An air speed control is set by a screwed needle, and vibration must not turn it afterwards. This part locks it.
- Needle thread: M5x0.5.
- It tightens against a flat brass flange, 13.6 mm across.
- Above it is the needle's knob, 9.6 mm across. With the needle shut, the knob's underside is 3.8 mm above the flange.
- Worked with bare fingers while the other hand holds the knob. There is no room for a spanner on a crowded machine.
- Visible on the finished product, indoors.
- Two controls per slide, so 3,000 a year.

Fingers need a grip wider than the knob above, so the nut takes the flange's full 13.6 mm and leaves a 2 mm step all round outside the 9.6 mm knob. Fifty-two straight serrations, 0.3 mm deep, give the grip.

The height is 3.5 mm. A recess in the top, 10 mm across and 0.5 mm deep, lets the knob dip in, so with the needle shut the nut can still rise 0.8 mm: a turn and a half. That leaves 3 mm of thread: six turns, plenty for finger torque.

Serrated bar can be drawn with the grip already on it, so each nut is only recessed, tapped, chamfered, parted and faced on the lathe. 6063 draws cleanly to that shape and anodises well, which suits a part that shows. Both rims are chamfered 0.4 mm, so the serrations don't end in sharp points.

The model, in build123d:

```python
"""Lock nut."""

from math import cos, radians, sin, tan
from build123d import *

MOUTH = 0.3
POINT = 140  # drill point
M5_FINE = (5, 0.5, 4.5)
LOCK_D, LOCK_H, LOCK_TEETH, LOCK_RECESS_D, LOCK_RECESS = 13.6, 3.5, 52, 10, 0.5
KNURL_DEEP, KNURL_EDGE = 0.3, 0.45
TOP = (0, 0, 1)


def outline(points, plane=Plane.XZ):
    """A closed sketch through these corners; on XZ they are (radius, z) of a turned piece."""
    with BuildSketch(plane) as sketch:
        with BuildLine():
            Polyline(*points, close=True)
        make_face()
    return sketch.sketch


def ring(bore, d, z0, z1, outer=0.0, inner=0.0):
    """Half section of a ring, with chamfers on its outer and inner edges."""
    r, R = bore / 2, d / 2
    corners = [(r + inner, z0), (R - outer, z0), (R, z0 + outer), (R, z1 - outer), (R - outer, z1), (r + inner, z1), (r, z1 - inner), (r, z0 + inner)]
    return outline(list(dict.fromkeys(corners)))


def knurled(d, teeth):
    """Corners of a straight knurl's section."""
    step = 360 / teeth
    marks = [(d / 2, -0.15), (d / 2, 0.15), (d / 2 - KNURL_DEEP, 0.5)]
    return [(r * cos(radians((k + f) * step)), r * sin(radians((k + f) * step))) for k in range(teeth) for r, f in marks]


def on(way, *points):
    """Places on a face that looks this way."""
    return Locations(*[Plane(p, z_dir=way).location for p in points])


class Bore(BasePartObject):
    """A stepped hole: (diameter, depth) from the face inward, a chamfer at its mouth, and a drill's point or a flat floor."""

    def __init__(self, *steps, mouth=MOUTH, point=False):
        corners, top = [(0, 0), (steps[0][0] / 2 + mouth, 0)], mouth
        for d, depth in steps:
            corners += [(d / 2, -top), (d / 2, -depth)]
            top = depth
        corners.append((0, -top - point * d / 2 / tan(radians(POINT / 2))))
        section = Face(Wire.make_polygon([(r, 0, z) for r, z in dict.fromkeys(corners)]))
        super().__init__(Solid.revolve(section, 360, Axis.Z), mode=Mode.SUBTRACT)


def point(place):
    return [round(v, 3) for v in place.position]


with BuildPart() as nut:
    extrude(outline(knurled(LOCK_D, LOCK_TEETH), Plane.XY), LOCK_H, dir=TOP)
    revolve(ring(0, LOCK_D + 0.1, 0, LOCK_H, KNURL_EDGE), mode=Mode.INTERSECT)
    with on(TOP, (0, 0, LOCK_H)):
        Bore((LOCK_RECESS_D, LOCK_RECESS), (M5_FINE[0], LOCK_H), mouth=0)

result = nut.part
```
